A long tube joins the left and right chain sprockets of a storage machine so that they turn together. At each end it needs a connection to the sprocket hub that can be unbolted. Measure from the hub's face toward the tube.

- Hub: 140 mm in diameter, seven M12 threads on a 105 mm circle.
- A spindle end, 59.98 mm in diameter, stands 4 mm out of the hub and must centre the connection.
- Tube: 60 mm outside, 35 mm inside, its end 60 mm from the hub's face.
- Load: 330 N m of torque, and up to 760 N m of bending that reverses with every turn, for over two million turns.
- Nothing may be larger than the hub.
- 120 a year.

Two million reversals make the joint to the tube the critical place. 760 N m on the tube's 18,750 mm³ is ±41 MPa, a range of 81, which a fillet weld at a flange would not stand for long. So the flange has a neck that ends at the tube's own 60 mm, and the two are butt-welded through the whole wall.

A 60-degree bevel opens the joint down to a 1 mm land. An 8 mm spigot enters the tube, lines it up and backs the root. The weld lies on a plain cylinder, where it can be ground flush and crack-tested.

From there the neck widens to 76 mm at the disc, which leaves 4 mm beside the bolt heads. The disc is 140 × 12 mm with seven 13 mm holes. A 60.04 mm bore, 5 mm deep, centres on the spindle end without touching bottom. S355 welds well, and face and bore are turned together so that they run true.

CAD program (CadQuery, mm):

```python
"""Shaft flange. Face and pilot bore are turned together; the spindle's end enters the bore. In a jig that holds both pilots in line,
the tube is butt-welded through to the spigot; the weld is ground flush and crack-tested.
Drawn with the hub's face at z = 12 and the tube toward -z."""

from math import radians, tan
import cadquery as cq

PLAY = 0.2
PLATE_T = 12
CROSS_SHAFT = (60, 12.5)
COUPLING_PCD = 105
COUPLING_BOLTS = 7
SPROCKET_HUB_D = 140
SPROCKET_BORE = 60
COUPLING_HUB = (76, 20)
PILOT_L = 4
NECK_L, NECK_BEVEL, NECK_LAND, SPIGOT_L, FLANGE_BORE, PILOT_DEPTH = 48, 60, 1, 8, 20, PILOT_L + 1
PILOT_FIT = 0.04


def flange_neck():
    """Diameter and z, from the spigot's lead-in over the weld bevel and the cone to the flange."""
    tube, inside, end = CROSS_SHAFT[0], CROSS_SHAFT[0] - 2 * CROSS_SHAFT[1], -NECK_L - SPIGOT_L
    spigot, land = inside - 2 * PLAY, inside + 2 * NECK_LAND
    bevel = (tube - land) / 2 * tan(radians(NECK_BEVEL))
    return [(spigot - 2, end), (spigot, end + 1), (spigot, -NECK_L), (land, -NECK_L), (tube, bevel - NECK_L), (tube, -COUPLING_HUB[1]), (COUPLING_HUB[0], 0)]


rim, pilot, floor = SPROCKET_HUB_D, SPROCKET_BORE + PILOT_FIT, PLATE_T - PILOT_DEPTH
section = [(FLANGE_BORE, -NECK_L - SPIGOT_L), *flange_neck(), (rim, 0), (rim, PLATE_T), (pilot, PLATE_T), (pilot, floor), (FLANGE_BORE, floor)]
part = (
    cq.Workplane("XZ")
    .polyline([(d / 2, z) for d, z in section])
    .close()
    .revolve(360, (0, 0), (0, 1))
    .faces(">Z")
    .edges()
    .chamfer(1)
)
bolt_holes = (
    cq.Workplane("XY")
    .polarArray(COUPLING_PCD / 2, 0, 360, COUPLING_BOLTS)
    .circle(13 / 2)
    .extrude(PLATE_T)
)

result = part.cut(bolt_holes)
```
